Inside a robot's hull, two chains run in a narrow bay between an upright rail and the hull's wall. With the deck off, hands, tools and cables are right above them. Cover the bay over one wheel's sprocket.

- Datum: the rail's face on the side away from the bay, and the top of two flat tabs on it. The rail is 4 thick, and its top edge is level with the tabs. The tabs' M6 threads are 26 from the face and 219 apart.
- The hull's wall is 60 from the rail's face.
- Chains stay at least 14 below the tabs.
- Past the inner tab's centre, cover no more than 40: the chains are joined and oiled beyond that.
- A square tie bar may be screwed down on top at a tab. It reaches 40 from the rail's face and needs a flat seat.
- Load: a hand leaning with 100 N, midway between the tabs.
- Oil mist, some damp. 800 a year.

The guard must span 219 mm between two screws and carry a hand. The rail's edge holds up one side only, so the sums leave it out. A flat strip of 2 mm aluminium, 57 mm wide, would see 5.5 N m in 38 mm³, or 144 MPa, and sag towards the chains. Turning up one long edge to 16 mm brings that down to about 38 MPa at the same gauge.

The lip points up, away from the chains, and stands along the hull's wall. It is 57 mm from the rail's face, so 3 mm remain to the wall for tolerance, and the tie bar's end clears it. The rest is flat, as the bar needs.

It is 260 mm long and reaches 20.5 mm past each tab's centre, which leaves the place for joining the chains open. Two 6.6 mm holes take the M6 screws. Both ends are alike, so the piece fits any of the four places.

It is laser-cut 5052 with one bend, and left bare. Straight from the laser its edges and corners are sharp, and the lip's edge points up at hands and cables. So the blank is tumbled before it is bent, which breaks all edges by 0.3 mm, and the lip's two upper corners are rounded to 5 mm.

CAD program (build123d, mm):

```python
"""Chain guard. Lies over one axle's sprocket. The chains are oiled and joined in the gap between two guards.
The rail's face is y = 112 and the tabs' top is z = 296; x = 0 is midway between the tabs' threads."""

import math
from build123d import *

THIN, THIN_R = 2, 3
CLEAR = {3: 3.4, 4: 4.5, 6: 6.6, 8: 9, 10: 11}
RAIL_Y, RAIL_Z = 112, 296
RAIL_TABS_X = (-339, -120, 120, 339)
TAB_SCREW_Y = 138
GUARD_Y, GUARD_LIP, GUARD_L = 169, 16, 260
EDGE_BREAK, LIP_CORNER = 0.3, 5  # the blank is tumbled before it is bent; the lip points up at hands and cables
GUARD_X = (RAIL_TABS_X[2] + RAIL_TABS_X[3]) / 2
BOTH = (-1, 1)


def tan(angle):
    return math.tan(math.radians(angle))


def folded(t, r, *panels):
    """Sheet metal from flat panels, each given by its sharp corners. The first runs anticlockwise, with the metal behind it.
    Each further one is a flange: its first two corners lie on an edge of an earlier panel, where a bend of inner radius r joins them."""
    panels = [[Vector(p) for p in corners] for corners in panels]
    faces = [Face(Wire.make_polygon(corners)) for corners in panels]
    normals, bends = [faces[0].normal_at()], []
    for k, (a, b, *_) in enumerate(panels[1:], 1):
        j = next(j for j in range(k) if all(abs((p - panels[j][0]).dot(normals[j])) < 1e-4 for p in (a, b)) and abs(normals[j].dot(faces[k].normal_at())) < 0.999)
        along, length = (b - a).normalized(), (b - a).length
        ways = [along.cross(faces[i].normal_at()) for i in (j, k)]
        inward, outward = (w * math.copysign(1, w.dot(faces[i].center() - a)) for w, i in zip(ways, (j, k)))
        angle, pivot = outward.get_angle(-inward), outward.cross(inward).normalized()
        normals.append(normals[j].rotate(Axis((0, 0, 0), pivot), angle))
        reach = r if outward.dot(normals[j]) > 0 else -r - t
        back = abs(reach) * tan(angle / 2)
        edge = [(p - a).dot(along) for p in panels[j] if abs((p - a).dot(inward)) < back]
        ends = ((-t / 2, min(edge) < -3 * t), (length + t / 2, max(edge) > length + 3 * t))
        start, stop = (s if inside else s + way * 8 * t for (s, inside), way in zip(ends, BOTH))
        for i, way in ((j, inward), (k, outward)):
            plane = Plane(a, x_dir=along, z_dir=along.cross(way))
            with BuildSketch(plane, mode=Mode.PRIVATE) as cut:
                with Locations(((start + stop) / 2, 0)):
                    Rectangle(stop - start, 2 * back)
                for s, inside in ends:
                    if inside and i == j:  # bend relief
                        with Locations((s, 0)):
                            SlotOverall(2 * (back + 1.5 * t), t, rotation=90)
            faces[i] = (faces[i] - cut.sketch).face()
        bends.append((j, k, a + inward * back, a + outward * back, along, Axis(a + inward * back + normals[j] * reach, pivot), angle))
    solids = [Solid.extrude(face, -normal * t) for face, normal in zip(faces, normals)]
    for j, k, first, second, along, axis, angle in bends:
        spans = [[(Vector(v) - p).dot(along) for v in faces[i].vertices() if (Vector(v) - p).cross(along).length < 1e-4] for i, p in ((j, first), (k, second))]
        own = (min(spans[1]), max(spans[1]))
        a, b = first + along * max(min(spans[0]), own[0]), first + along * min(max(spans[0]), own[1])
        solids.append(Solid.revolve(Face(Wire.make_polygon([a, b, b - normals[j] * t, a - normals[j] * t])), angle, axis))
    with BuildPart() as sheet:
        add(solids)
    return sheet.part


end = GUARD_L / 2
with BuildPart() as guard:
    add(folded(THIN, THIN_R,
               [(-end, RAIL_Y, RAIL_Z), (-end, GUARD_Y, RAIL_Z), (end, GUARD_Y, RAIL_Z), (end, RAIL_Y, RAIL_Z)],
               [(-end, GUARD_Y, RAIL_Z), (end, GUARD_Y, RAIL_Z), (end, GUARD_Y, RAIL_Z + GUARD_LIP), (-end, GUARD_Y, RAIL_Z + GUARD_LIP)]))
    with Locations(*[(x - GUARD_X, TAB_SCREW_Y, RAIL_Z) for x in RAIL_TABS_X[2:]]):
        Hole(CLEAR[6] / 2, THIN)
    fillet(guard.edges().filter_by(Axis.Y).group_by(Axis.Z)[-1], LIP_CORNER)
    # Tumbling rounds the edges; they are drawn as chamfers, which run on from the lip's top round its corners and the bend
    chamfer(guard.edges().filter_by(Axis.X).group_by(Axis.Z)[-1] + guard.edges().group_by(Axis.Y)[0]
            + guard.edges().filter_by(GeomType.CIRCLE).group_by(SortBy.LENGTH)[-1], EDGE_BREAK)  # lip, rail side and holes

result = guard.part
```
